A tow ring lies on the crown at each end of a rescue float. This piece holds it there and lets it hinge up when a line pulls.

- Ring: 6 mm stainless wire, with a straight bar 28 mm long. From the bar's centre it reaches 57 mm along the float.
- At rest the ring lies flat, and must not chafe the coated cloth cover.
- Under the cover runs a load-bearing band 38 mm wide, into which the pull must pass.
- Pull: 670 N, a person's whole weight, upward or along the float.
- Sun, salt and sand.
- 300 a year, two for each float.

Webbing makes hinge and anchorage in one, and can be stitched through the cover to the band below. The tab is a strip 1.5 mm thick and about 101 mm long, cut to length.

Its width of 25 mm leaves 1.5 mm at each end of the ring's bar, so it cannot ride up into the bends, and it stays within the 38 mm band. Should one layer take the whole pull, it sees 670 / (25 × 1.5) = 18 MPa.

The lower layer lies on the cover for 58 mm, a little more than the ring's reach, so the steel rests on webbing and not on cloth. The strip then turns round the bar in an open eye, in which the ring swings freely, and comes back over itself for 20 mm of sewn lap. That seam is the part to test.

The model, in build123d:

```python
"""Ring tab."""

import math
from build123d import *

WEB = 1.5
RING_WIRE = 6
RING_L = 54
RING_TAB_W = 25


def sin(degrees):
    return math.sin(math.radians(degrees))


def cos(degrees):
    return math.cos(math.radians(degrees))


def polar(length, degrees):
    return Vector(length * cos(degrees), length * sin(degrees))


def walk(start, heading, moves):
    """Follows moves, each a straight length or a bend (radius, degrees to the left); gives (point, heading) at the start, middle and end of each."""
    at, legs = Vector(start), []
    for move in moves:
        if isinstance(move, tuple):
            radius = math.copysign(*move)
            centre = at + polar(radius, heading + 90)
            legs.append([(centre - polar(radius, heading + move[1] * f + 90), heading + move[1] * f) for f in (0, 0.5, 1)])
        else:
            legs.append([(at + polar(move * f, heading), heading) for f in (0, 0.5, 1)])
        at, heading = legs[-1][-1]
    return legs


def track(course, aside=0):
    """The lines and arcs of a course (start, heading, moves), so far to its left."""
    points = [[at + polar(aside, heading + 90) for at, heading in leg] for leg in walk(*course)]
    return [Edge.make_three_point_arc(*p) if isinstance(move, tuple) else Edge.make_line(p[0], p[2]) for p, move in zip(points, course[2])]


def strip(course, thickness):
    """The section of a strip whose middle follows a course."""
    left, right = track(course, thickness / 2), track(course, -thickness / 2)
    return Face(Wire([*left, *right, Edge.make_line(left[0] @ 0, right[0] @ 0), Edge.make_line(left[-1] @ 1, right[-1] @ 1)]))


def tab_course(wire, length):
    """A tab that lies on the cover, turns back round a bar at x = 0 and is sewn down on itself."""
    radius, bend, slope = wire / 2 + WEB / 2, 2.5, 40
    fall = 2 * radius - WEB - 0.1 - (radius + bend) * (1 - cos(slope))
    return (length, WEB / 2), 180, [length, (radius, -180 - slope), fall / sin(slope), (bend, slope), length * 0.35]


course = tab_course(RING_WIRE, RING_L + 4)
width = RING_TAB_W
thickness = WEB
plane = Plane.XZ

section = strip(course, thickness)
with BuildPart() as webbing:
    extrude(plane * section, amount=width / 2, both=True)

result = webbing.part
```
